A robot's spring balancer pulls on its turret through one overhung pin. That pin is your piece.

It stands on an iron lug, 32 mm thick, with a round milled face 94 mm across, free access from the front and room for a bolt and spanner behind. From this face the balancer's eye runs from 27 to 99 mm. Inside it are a seal for a 45 mm land, from 30 mm on, and a pair of taper roller bearings with 35 mm bore from 38 to 90 mm. A self-locking KM7 locknut, 8 mm thick, clamps them.

The pull is up to 19 kN, square to the pin, at 64 mm from the lug. Its direction turns as the arm leans, and it varies with every cycle. The pin must sit without play and be replaceable. Make 400 a year.

The load sits 64 mm out from the lug, so the joint to the lug matters as much as the pin. I turn both as one piece from quenched and tempered 42CrMo4, with a flange 92 mm across.

The flange is 22 mm thick and brings its front to 5 mm from the eye. There the pin is 45 mm thick and sees 19,000 × 42 / 8,950 = 89 MPa, with a 3 mm fillet at the corner. The 35 mm seat begins nearer the load: 19,000 × 26 / 4,210 = 117 MPa, again with a radius. Both are moderate for this steel.

A ground shank, 35 mm thick and 26 mm long, centres the pin in the lug. Eight M8 screws of class 12.9 on a 72 mm circle clamp the flange; by estimate it stays shut to 40 kN. Their heads are sunk, so the eye passes them. An M12 thread in the shank's end lets a bolt draw the pin into its bore. Shank, seal land and seat are ground; the piece is blackened.

CAD program (CadQuery, mm):

```python
"""Balancer pin."""

import math
import cadquery as cq


class Pivot:
    """An overhung pivot: a matched pair of taper rollers between a seal and a locknut. The width is over the cones."""

    def __init__(self, bore, width, collar, seal_w, nut_w):
        self.bore = bore
        self.width = width
        self.collar = collar
        self.seal_w = seal_w
        self.nut_w = nut_w


class Pin:
    """The pin of a pivot: a shank centres it and eight screws hold its flange. Heights count from the flange's top."""

    def __init__(self, pivot, flange_d, flange_t, shank, circle, screw):
        self.pivot = pivot
        self.flange_d = flange_d
        self.flange_t = flange_t
        self.shank = shank
        self.circle = circle
        self.screw = screw  # size, length


SLIDE = 0.02
BEARING_FIT = 0.03
THREAD_PITCH = {3: 0.5, 4: 0.7, 5: 0.8, 6: 1, 8: 1.25, 10: 1.5, 12: 1.75, 16: 2, 20: 2.5, 24: 3}
CLEARANCE = {3: 3.4, 4: 4.5, 5: 5.5, 6: 6.6, 8: 9, 10: 11, 12: 13.5, 16: 17.5, 20: 22}  # ISO 273
COUNTERBORE = {4: 8, 6: 11, 8: 14, 10: 17}
BALANCER_PIVOT = Pivot(35, 52, 45, 7, 8)  # 32007, KM7
PIVOT_GAP = 5
PIVOT_LIP = 3
PIN_SHANK_D = 35
SHOULDER_R = 1
BALANCER_PIN = Pin(BALANCER_PIVOT, 92, 22, 26, 72, (8, 30))  # 19 kN; the flange stays shut to 40 kN


def bearing_start(pivot):
    return PIVOT_GAP + PIVOT_LIP + pivot.seal_w + 1


def turned_pin(pin):
    """The pin as it leaves the lathe: shank, flange, seal land, bearing seat and locknut thread."""
    pivot = pin.pivot
    root, tail = -pin.flange_t, -pin.flange_t - pin.shank
    start = bearing_start(pivot)
    end = start + pivot.width - 1
    top = start + pivot.width + pivot.nut_w + 1.5
    shank_r = (PIN_SHANK_D - SLIDE) / 2
    flange_r = pin.flange_d / 2
    collar_r = pivot.collar / 2
    seat_r = (pivot.bore + BEARING_FIT) / 2
    thread_r = pivot.bore / 2
    collar_fillet = 3 * SHOULDER_R
    return (
        cq.Workplane("XZ")
        .moveTo(0, tail)
        # shank
        .lineTo(shank_r - 1, tail)
        .lineTo(shank_r, tail + 1)
        .lineTo(shank_r, root)
        # flange
        .lineTo(flange_r - 0.5, root)
        .lineTo(flange_r, root + 0.5)
        .lineTo(flange_r, -1)
        .lineTo(flange_r - 1, 0)
        .lineTo(collar_r + collar_fillet, 0)
        .tangentArcPoint((collar_r, collar_fillet), relative=False)
        # seal land
        .lineTo(collar_r, start - 1)
        .lineTo(collar_r - 1, start)
        .lineTo(seat_r + SHOULDER_R, start)
        .tangentArcPoint((seat_r, start + SHOULDER_R), relative=False)
        # bearing seat and locknut thread
        .lineTo(seat_r, end)
        .lineTo(thread_r, end)
        .lineTo(thread_r, top - 1.2)
        .lineTo(thread_r - 1.2, top)
        .lineTo(0, top)
        .close()
        .revolve(360, (0, 0), (0, 1))
    )


def tapped(z, size, thread):
    """A tapped hole that runs up from z, with its drill point."""
    pitch = THREAD_PITCH[size]
    r, pilot = size / 2, round(size - pitch + 0.01, 1) / 2
    depth = thread + 3 * pitch
    tip = depth + pilot / math.tan(math.radians(140 / 2))
    return (
        cq.Workplane("XZ", origin=(0, 0, z))
        .polyline([(0, 0), (r, 0), (r, thread), (pilot, thread), (pilot, depth), (0, tip)])
        .close()
        .revolve(360, (0, 0), (0, 1))
    )


size = BALANCER_PIN.screw[0]

result = (
    turned_pin(BALANCER_PIN)
    # the holes of the flange
    .copyWorkplane(cq.Workplane("XY"))
    .polarArray(BALANCER_PIN.circle / 2, 22.5, 360, 8)
    .cboreHole(CLEARANCE[size], COUNTERBORE[size], size + 0.5)
    # the thread by which a bolt draws the pin into its bore
    .cut(tapped(-BALANCER_PIN.flange_t - BALANCER_PIN.shank, 12, 18))
)
```
